On top of an indoor vehicle's mast a cap has to close a translucent light ring, hold down the lamp board inside it and carry a glass disc over an upward-looking camera; 300 are needed a year. From the centre of the ring's top face, the ring is 83 mm square outside with 8 mm corners and 75 mm square inside, the board's upper face lies 12.4 mm below, and 2.9 mm tapping screws come up through the board at 31 mm either way, reaching 9.4 mm above it. The glass is 44 mm across and 2 mm thick, and the lens, 16 mm below the ring's top, must see 45° to every side.

The cap has posts, a centring lip and a stepped window in one small piece, and 300 a year hardly repay a mould. I have it sintered in PA12 and dyed black. The nylon is tough enough for tapping screws to cut their own thread.

Four 7 mm posts reach down 11.4 mm, 1 mm short of the board, and a soft rubber washer 1.5 mm thick goes between each and the board, so the same screws clamp the board and pull the cap onto the ring. Their 2.3 mm holes run the full length of the post and leave 3 mm beyond the screw's tip. Sintering keeps a post's length only to some 0.3 mm: at the full 12.4 mm, a long post would hold the cap off the ring, and a short one would leave the board loose. The washers take this up, squeezed by 0.2 to 0.8 mm.

A lip 2 mm deep and 74.5 mm square drops inside the ring and centres it with 0.25 mm each side. The plate is 4 mm thick. The glass lies flush in a seat 2 mm deep and 44.4 mm wide, on a ledge with a 38 mm opening. From the lens the ledge's upper edge lies at atan(19 / 18) = 46.5°, outside the view by only 1 mm. The top edge is rounded to 1.5 mm.

The model, in FreeCAD:

```python
"""Mast cap."""

import FreeCAD as App
import Part
from FreeCAD import Vector

PCB_T = 1.6
HEAD_W = 83
HEAD_R = 8
RING_H = 16
RING_T = 4
CAP_T = 4
POST_PITCH = 62
GLASS_D = 44
MAST_BOARD_UP = 2
WASHER_ROOM = 1  # between post and board, for a soft washer 1.5 thick
BOTH = (1, -1)


def grid(across, along, z=0):
    return [Vector(a * across / 2, b * along / 2, z) for a in BOTH for b in BOTH]


def rounded_box(width, radius, height, z=0):
    box = Part.makeBox(width, width, height, Vector(-width / 2, -width / 2, z))
    return box.makeFillet(radius, [e for e in box.Edges if e.BoundBox.ZLength > height / 2])


post, inner = RING_H - MAST_BOARD_UP - PCB_T - WASHER_ROOM, HEAD_W - 2 * RING_T - 0.5

cap = rounded_box(HEAD_W, HEAD_R, CAP_T)
cap = cap.makeFillet(1.5, [e for e in cap.Edges if e.CenterOfMass.z > CAP_T - 0.01])

# centres the light ring
rim = rounded_box(inner, HEAD_R - RING_T, 2, -2)
rim = rim.cut(rounded_box(inner - 4, HEAD_R - RING_T - 2, 2, -2))

places = grid(POST_PITCH, POST_PITCH, -post)
posts = [Part.makeCylinder(3.5, post, p) for p in places]
cap = cap.multiFuse([rim] + posts).removeSplitter()

for p in places:
    cap = cap.cut(Part.makeCylinder(2.3 / 2, post, p))

cap = cap.cut(Part.makeCylinder(GLASS_D / 2 - 3, CAP_T + 2, Vector(0, 0, -1)))
cap = cap.cut(Part.makeCylinder(GLASS_D / 2 + 0.2, 3, Vector(0, 0, CAP_T - 2)))

result = cap
Part.show(result)
```
